Hired-out survey drones have their mapping camera taken out and put back daily. Design the holder that locates it on the plywood deck.

All positions are from the lens axis. The camera's body is 58 mm wide, 102 mm long and 36 mm high, with 4 mm corners. It looks down, through a 50 mm hole in the deck; the lens is 46 mm across. A foam pad 3 mm thick lies under the body. Four M3 nuts are set in the deck at ±21 mm across and ±44 mm along, for button-head screws.

Two straps, 12 mm wide, pass up through the deck and over the camera, 33 mm ahead of and behind the axis. They allow a holder up to 62.6 mm wide.

A finger must get under the camera's front edge. The deck has an opening for it, 22 mm wide, from 41 to 73 mm ahead of the axis. In a hard landing the 300 g camera pushes forward with 30 N. Output is 3,000 a year.

The straps hold the camera down, so the holder only has to place it and stop it from sliding. A shallow tray does that, injection moulded in ABS.

Inside it measures 58.6 x 102.6 mm at the floor, 0.3 mm clear of the camera all round. Walls are 1.6 mm and lean out by 1.5°, so that the tray leaves the mould and the camera finds its place. At the rim it is 62.4 mm wide, just inside the straps.

The floor is 2 mm thick and the rim 11 mm high. With the 3 mm pad, 6 mm of wall stands beside the camera.

A notch 22 mm wide cuts the front wall and runs 10 mm under the camera for the finger. About 38 mm of front wall remains: 30 N at 6 mm above the floor gives 11 MPa, safe for ABS.

The floor has a 50 mm lens hole and four 3.4 mm screw holes. The low screw heads sit within the pad's thickness.

The part in build123d (millimetres):

```python
"""Camera cradle."""

from build123d import *

CAMERA = (58, 102, 36)
CRADLE_WALL = 1.6
CRADLE_FLOOR = 2
CRADLE_RIM = 11
CRADLE_SCREWS = (21, 44)
LENS_HOLE = 50
FINGER_NOTCH = (22, 10)  # a fingertip gets under the camera's front: wide, deep


def outline(points, radius=0):
    """A polygon on the XY plane, its corners rounded."""
    if sum(a[0] * b[1] - a[1] * b[0] for a, b in zip(points, [*points[1:], points[0]])) < 0:
        points = points[::-1]
    face = Face(Wire.make_polygon([Vector(*p) for p in points]))
    return face.fillet_2d(radius, face.vertices()) if radius else face


def both_sides(x, y):
    return [(i * x, j * y) for i in (-1, 1) for j in (-1, 1)]


def window(x0, x1, y0, y1, radius=4):
    return outline([(x0, y0), (x1, y0), (x1, y1), (x0, y1)], radius)


def finger_notch(top):
    """At the middle of the camera's front, from the cradle's underside up."""
    wide, deep = FINGER_NOTCH
    return extrude(window(-wide / 2, wide / 2, -CAMERA[1] / 2 - deep, -CAMERA[1] / 2 + deep), amount=top, taper=-2, mode=Mode.PRIVATE)


wide, long = CAMERA[0] + 0.6, CAMERA[1] + 0.6
with BuildPart() as cradle:
    with BuildSketch():
        RectangleRounded(wide + 2 * CRADLE_WALL, long + 2 * CRADLE_WALL, 4 + CRADLE_WALL)
    extrude(amount=CRADLE_RIM, taper=-1.5)
    with BuildSketch(Plane.XY.offset(CRADLE_FLOOR)):
        RectangleRounded(wide, long, 4)
    extrude(amount=CRADLE_RIM, taper=-1.5, mode=Mode.SUBTRACT)
    fillet(cradle.edges().filter_by_position(Axis.Z, CRADLE_FLOOR - 0.1, CRADLE_FLOOR + 0.1), 0.6)
    add(finger_notch(CRADLE_RIM + 1), mode=Mode.SUBTRACT)
    Hole(LENS_HOLE / 2)
    with Locations(*both_sides(*CRADLE_SCREWS)):
        Hole(1.7)

result = cradle.part
```
